Design the cover for a drone's electronics. It keeps dust and grass off the boards, and a satellite aerial right under its top must receive through it. 500 are needed a year, and it comes off often for service.

Heights are from the middle of the arms, radii from the hub's axis.

- Eight arms, 10 x 10 mm, leave the hub every 45°.
- The hub plates have a radius of 86 mm, and their top is at height 6.6.
- Four fixing noses end at radius 87.5, height 0, at 22.5° either side of the left and right arms. Each takes a 2.2 mm tapping screw.
- Circuit boards over each arm have corners at radius 82.7, height 22.3.
- Four studs over the front, rear and side arms reach height 81 at radius 33.
- A video aerial beside the right rear arm reaches in to radius 70 at height 82. It unscrews from its socket.
- It should weigh under 100 g.

The aerial rules out metal, and 500 a year suits a formed sheet on one tool. PETG forms easily and lets the signal through; it is trimmed and painted afterwards.

The wall is 1 mm. A round skirt with 2° of draft rises to height 17, just below the board corners, which the shell clears by less than 1 mm. From there eight facets lean in to a shoulder 53 mm in radius at height 76, with a ridge over each arm. The roof slopes at 24° into a rounded crown at height 94 and clears the studs by nearly 3 mm. Every side leans inward, so the shell leaves its tool.

The hem is trimmed at height 3, with notches 11 mm wide over the arms. Only at the four noses does a 14 mm ear reach down to −4, to carry a 2.4 mm screw hole. Four screws hold the cover. The video aerial hangs over the skirt, so it is unscrewed first, and the cover then lifts straight off.

The part in build123d (millimetres):

```python
"""Dome."""

import math
from build123d import *

ARMS = 8
SECTOR = 360 / ARMS
TUBE = 10
DOME_R, DOME_WALL, DOME_HEM, DOME_EAR, DOME_EAR_W, DOME_SKIRT = 88, 1, 3, -4, 14, 17
DOME_SHOULDER, DOME_TOP, DOME_ROOF, DOME_CROWN_R, DOME_DRAFT = (53, 76), 94, 24, 70, 2
DOME_NOTCH = (11, 5.5)
HOLDER_ANGLES = (SECTOR / 2, -SECTOR / 2, 180 + SECTOR / 2, 180 - SECTOR / 2)


def polar(radius, angle):
    return radius * math.cos(math.radians(angle)), radius * math.sin(math.radians(angle))


def half_section(*points):
    """A turned outline, as (radius, z) points."""
    with BuildSketch(Plane.XZ) as section:
        Polygon(*points, align=None)
    return section.sketch


def circles(d, points=((0, 0),), plane=Plane.XY):
    with BuildSketch(plane) as sketch:
        with Locations(*points):
            Circle(d / 2)
    return sketch.sketch


def dome_radius(z):
    return DOME_R + (DOME_SKIRT - z) * math.tan(math.radians(DOME_DRAFT))


def octagon(radius, z):
    with BuildSketch(Plane.XY.offset(z)) as sketch:
        RegularPolygon(radius, ARMS)
    return sketch.sketch


def dome_body(inset, foot):
    """A round skirt that runs into eight facets under a low roof, with a ridge over each arm."""
    r_skirt, z_skirt = DOME_R - inset, DOME_SKIRT - 0.3 * inset
    r_top, z_top = DOME_SHOULDER[0] - 0.7 * inset, DOME_SHOULDER[1] - 0.8 * inset
    with BuildPart() as body:
        loft([circles(2 * r_skirt, plane=Plane.XY.offset(z_skirt)), octagon(r_top, z_top)], ruled=True)
        loft([octagon(r_top, z_top), Vertex(0, 0, z_top + r_top * math.tan(math.radians(DOME_ROOF)))], ruled=True)
        revolve(half_section((0, foot), (dome_radius(foot) - inset, foot), (r_skirt, z_skirt), (0, z_skirt)), Axis.Z)
        crown, centre = DOME_CROWN_R - inset, DOME_TOP - DOME_CROWN_R
        x, z = polar(crown, 90 - DOME_ROOF)
        with BuildSketch(Plane.XZ):
            with BuildLine():
                RadiusArc((0, centre + crown), (x, centre + z), crown)
                Polyline((x, centre + z), (x, 2 * DOME_TOP), (0, 2 * DOME_TOP), (0, centre + crown))
            make_face()
        revolve(axis=Axis.Z, mode=Mode.SUBTRACT)
    return body.part


with BuildPart() as dome:
    add(dome_body(0, DOME_EAR))
    add(dome_body(DOME_WALL, DOME_EAR - 1), mode=Mode.SUBTRACT)
    # The hem is trimmed back, except for an ear at each holder
    with BuildSketch(Plane.XY.offset(DOME_HEM)):
        Circle(DOME_R + 5)
        for angle in HOLDER_ANGLES:
            with Locations(Rot(0, 0, angle) * Pos(DOME_R, 0)):
                Rectangle(20, DOME_EAR_W, mode=Mode.SUBTRACT)
    extrude(amount=DOME_EAR - DOME_HEM, mode=Mode.SUBTRACT)
    with BuildSketch(Plane.XY.offset(DOME_NOTCH[1])):
        with PolarLocations(DOME_R, ARMS):
            Rectangle(10, DOME_NOTCH[0])
    extrude(amount=-TUBE, mode=Mode.SUBTRACT)
    for angle in HOLDER_ANGLES:
        extrude(circles(2.4, plane=Plane(origin=(0, 0, 0), z_dir=(*polar(1, angle), 0))), DOME_R + 5, mode=Mode.SUBTRACT)

result = dome.part
```
